- Holds one side of a 1U router in a 19-inch rack, and bonds its case to the rack. The installer fits it.
- Datum: x = 0 on the case's side face, outward positive; y = 0 at the case's front, backward negative; z = 0 at mid-height; mm.
- Case: four M3 nuts at y = -10 and -38, z = ±12.7.
- The case's lid hangs down to z = +17 as far back as y = -46, and lower behind that.
- Rack: screws at x = 12.3, z = ±15.9; the outer edge comes at x = 21.05. The rail begins at x = 4.75. Screw heads on the case's side, 2.4 high on 0.4 washers, must pass inside it.
- One unit is 44.45 high.
- Load: half of a 3 kg router whose centre of mass lies 110 behind the front, with no support at the rear.
- 40,000 a year, for left and right sides.

Half the router's weight at 110 mm gives 1.6 Nm, which the two rack screws take as a pair of 51 N forces, 31.75 mm apart. Each bends the face over about 10.8 mm. With half the 33.6 mm bend height working, 1.5 mm sheet sees 51 x 10.8 / (16.8 x 1.5² / 6) = 87 MPa, which mild steel DC01 stands.

Thicker sheet would soon meet the rail: 1.5 + 0.4 + 2.4 = 4.3 mm of the 4.75 are used.

The ear is an angle from a progressive die. Its leg is 44 mm long and 33.6 mm high, so it ends short of the lid's lower part and stays under its edge. The face widens to 43.6 mm, within one unit. Slots of 10 x 6.8 mm allow for rack tolerance.

It is symmetrical about mid-height, so the same piece turned over fits the other side. It is powder coated, with the screw seats masked for the earth bond.

The model, in CadQuery:

```python
"""Rack ear. Packed loose, for the installer to screw on. The case's side lies at x = 0, its front at y = 0"""

import cadquery as cq

WIDTH, DEPTH, HEIGHT = 443, 210, 44
T = 1.0  # sheet of tray and lid
LID_PLAY = 0.25
LEFT = T + LID_PLAY
RIGHT = WIDTH - T - LID_PLAY
M3_CLEAR = 3.4
EAR_HOLE_Y, EAR_HOLE_Z = (172, 200), (9.3, 34.7)
EAR_T, EAR_H, EAR_LEG, EAR_LEG_H = 1.5, 43.6, 44, 33.6
RACK_WIDTH, RACK_HOLES_X, RACK_HOLES_Z = 482.6, 465.1, 31.75  # EIA-310, 1U

reach = (RACK_WIDTH - (RIGHT - LEFT)) / 2
bend = 2 * EAR_T  # outside bend radius

# Folded sheet
ear = (
    cq.Workplane("XY")
    .moveTo(0, -EAR_LEG)
    .lineTo(0, -bend)
    .tangentArcPoint((bend, 0), relative=False)
    .lineTo(reach, 0)
    .lineTo(reach, -EAR_T)
    .lineTo(bend, -EAR_T)
    .tangentArcPoint((EAR_T, -bend), relative=False)
    .lineTo(EAR_T, -EAR_LEG)
    .close()
    .extrude(EAR_LEG_H / 2, both=True)
)

# Full-height front plate
plate_start = bend + 1
plate = (
    cq.Workplane("XZ")
    .center((plate_start + reach) / 2, 0)
    .rect(reach - plate_start, EAR_H)
    .extrude(EAR_T)
    .edges("|Y")
    .fillet(1.5)
)

# Slots for the rack's screws
slots = (
    cq.Workplane("XZ")
    .center(reach - (RACK_WIDTH - RACK_HOLES_X) / 2, 0)
    .pushPoints([(0, -RACK_HOLES_Z / 2), (0, RACK_HOLES_Z / 2)])
    .slot2D(10, 6.8)
    .extrude(EAR_T)
)

# Holes for the screws into the case's side
holes = (
    cq.Workplane("YZ")
    .pushPoints([(y - DEPTH, z - HEIGHT / 2) for y in EAR_HOLE_Y for z in EAR_HOLE_Z])
    .circle(M3_CLEAR / 2 + 0.1)
    .extrude(EAR_T)
)

ear = ear.union(plate).cut(slots).cut(holes)
result = ear.edges("|X").edges("<Y").fillet(2)
```
